On a dive housing, this piece links the latch lever to the rear door and draws the door shut with 70 N. Datum is the axis of the pin that joins it to the lever: x forward, y left, z up, in mm, latch shut.

- It grips that 2 mm pin by a knurl at the pin's right end, 2.2 long and 2.3 over its crests. The lever between is 17.4 wide and fills x −17.5 to 3.6, up to z 3.4. It must be free to swing up.
- The door has three ledges, 16.3 wide at y 0 and 6.8 wide at y ±17.6, from x −30.4 to −25.8 and up to z 1.2. In their rear faces is a round groove, 1.8 across, centred at x −30.4, z −1. Pull there, evenly on all three.
- Door and case reach up to z −3.3 behind x −19, and to z −4 ahead of it.
- A round button guard, 12.4 across, stands at x −12, y −20.
- Salt water and knocks; 200,000 a year.

The ledges are spread over 42 mm, but the button guard stands close beside the lever. That makes the piece a T: a rear bar 48 wide over the ledges, and a neck 24.2 wide that passes the guard.

The neck is open for the lever, 17.9 wide, which leaves two arms about 2.9 thick. Each carries 35 N past a 2.1 pin hole, at only 2 to 3 MPa. So injection-moulded polycarbonate is ample.

Under the bar, a lip with a 1.6 round edge runs across all three ledges. It fits their 1.8 grooves and can turn in them as the lever moves. Each ledge has its own lane with 0.8 to spare a side, and the ribs between the lanes stiffen the bar's 2 mm roof.

The lanes widen towards the front, so one slide from there forms them and the lip, and the top stays smooth. The bar's underside is stepped up to z −2.9 to clear the door and case.

The part in FreeCAD (millimetres):

```python
"""Latch hook."""

import FreeCAD as App
import Part
from FreeCAD import Vector
from math import radians, sqrt, tan

DRAFT, FINE_DRAFT = 1, 0.5
PIN_GRIP = 2.1
CATCH = (-30.3, -1)
CATCH_R = 0.8
LATCH_TOP, LATCH_FRONT, LATCH_WALL = 3.4, 3.8, 2
HOOK_BACK, BAR_FRONT, BAR_W, BAR_BOTTOM = -34, -20, 48, -2.9  # width
NECK_W, NECK_BOTTOM, WINDOW_W = 24.2, -3.6, 17.9  # widths
WING_LANE_Y = 17.6
WING_LANE_W = 8.4
LANES = [(-WING_LANE_Y, WING_LANE_W), (0, WINDOW_W), (WING_LANE_Y, WING_LANE_W)]


def side_prism(points, half_width):
    """A prism across the hook, from its side view in X and Z."""
    outline = Part.makePolygon([Vector(x, -half_width, z) for x, z in points + points[:1]])
    return Part.Face(outline).extrude(Vector(0, 2 * half_width, 0))


def slot(center, length, diameter, side):
    """The outline of a slot along X, with its width along side."""
    a = Vector((length - diameter) / 2, 0, 0)
    tip = Vector(length / 2, 0, 0)
    r = side * (diameter / 2)
    curves = [
        Part.LineSegment(center - a + r, center + a + r),
        Part.Arc(center + a + r, center + tip, center + a - r),
        Part.LineSegment(center + a - r, center - a - r),
        Part.Arc(center - a - r, center - tip, center - a + r),
    ]
    return Part.Wire([c.toShape() for c in curves])


def hook_lane(y, width):
    """A way for the door's ledges under the hook's roof, or the window between its arms; it widens to the front."""
    rear, roof, window, front = HOOK_BACK + LATCH_WALL + 0.3, LATCH_TOP - LATCH_WALL, BAR_FRONT + 0.5, LATCH_FRONT + 5
    side = side_prism(
        [(rear, NECK_BOTTOM), (front, NECK_BOTTOM), (front, LATCH_TOP), (window, LATCH_TOP), (window, roof + 0.2), (rear, roof)],
        width,
    )
    x0, x1 = rear - 1, front + 1
    w0, w1 = [width / 2 + (x - BAR_FRONT) * tan(radians(FINE_DRAFT)) for x in (x0, x1)]
    outline = Part.makePolygon([Vector(px, py, -10) for px, py in [(x0, -w0), (x1, -w1), (x1, w1), (x0, w0), (x0, -w0)]])
    plan = Part.Face(outline).extrude(Vector(0, 0, 20))
    return side.common(plan).translated(Vector(0, y, 0))


def hook_step():
    """What is cut from under the hook's bar, to clear the door and the case."""
    return side_prism(
        [(2 * HOOK_BACK, BAR_BOTTOM), (2 * HOOK_BACK, NECK_BOTTOM), (BAR_FRONT + 4, NECK_BOTTOM), (BAR_FRONT + 2.5, BAR_BOTTOM)],
        BAR_W,
    )


def hook_plan(z, inset):
    """The outline of the rear bar and neck at height z, drawn in by inset."""
    back, bar, front = HOOK_BACK + inset, BAR_FRONT - inset, LATCH_FRONT - inset
    bar_y, neck_y = BAR_W / 2 - inset, NECK_W / 2 - inset
    outer, inner = 2 - inset, 2 + inset  # corner radii
    corners = [
        (back, -bar_y, outer),
        (bar, -bar_y, outer),
        (bar, -neck_y, inner),
        (front, -neck_y, 0),
        (front, neck_y, 0),
        (bar, neck_y, inner),
        (bar, bar_y, outer),
        (back, bar_y, outer),
    ]
    points = [Vector(x, y, z) for x, y, r in corners]
    bends = []
    for i, p in enumerate(points):
        r = corners[i][2]
        u = (points[i - 1] - p).normalize()
        v = (points[(i + 1) % len(points)] - p).normalize()
        bends.append((p + u * r, p + (u + v) * (r * (1 - sqrt(0.5))), p + v * r))
    edges = []
    for i, (start, middle, end) in enumerate(bends):
        if corners[i][2] > 0:
            edges.append(Part.Arc(start, middle, end).toShape())
        edges.append(Part.LineSegment(end, bends[(i + 1) % len(bends)][0]).toShape())
    return Part.Wire(edges)


def top_edges(shape):
    """The edges of the top face, from rear to front."""
    top = max(shape.Faces, key=lambda f: f.CenterOfMass.z)
    return sorted(top.Edges, key=lambda e: e.CenterOfMass.x)


# Rear bar and neck
inset = (LATCH_TOP - NECK_BOTTOM) * tan(radians(2 * DRAFT))
hook = Part.makeLoft([hook_plan(NECK_BOTTOM, 0), hook_plan(LATCH_TOP, inset)], True, True)
hook = hook.makeFillet(LATCH_TOP, [top_edges(hook)[-1]])
hook = hook.makeFillet(1, [top_edges(hook)[0]])
hook = hook.cut(hook_step())
for y, width in LANES:
    hook = hook.cut(hook_lane(y, width))

# The lip that catches the door, and coring of the ribs between the lanes
lip_y = WING_LANE_Y + WING_LANE_W / 2
lip = Part.Face(
    slot(Vector(CATCH[0] - 1, -lip_y, CATCH[1]), 2 + 2 * CATCH_R, 2 * CATCH_R, Vector(0, 0, 1))
).extrude(Vector(0, 2 * lip_y, 0))

coring = []
core_top = LATCH_TOP - LATCH_WALL
core_inset = (core_top - NECK_BOTTOM) * tan(radians(DRAFT))
for y in (-(NECK_W - LATCH_WALL) / 2, (NECK_W - LATCH_WALL) / 2):
    x = (HOOK_BACK + BAR_FRONT) / 2
    bottom = slot(Vector(x, y, NECK_BOTTOM), 9, 1.4, Vector(0, 1, 0))
    top = slot(Vector(x, y, core_top), 9 - 2 * core_inset, 1.4 - 2 * core_inset, Vector(0, 1, 0))
    coring.append(Part.makeLoft([bottom, top], True, True))

pin_hole = Part.makeCylinder(PIN_GRIP / 2, BAR_W, Vector(0, -BAR_W / 2, 0), Vector(0, 1, 0))

result = hook.fuse(lip)
for core in coring:
    result = result.cut(core)
result = result.cut(pin_hole).removeSplitter()
Part.show(result)
```
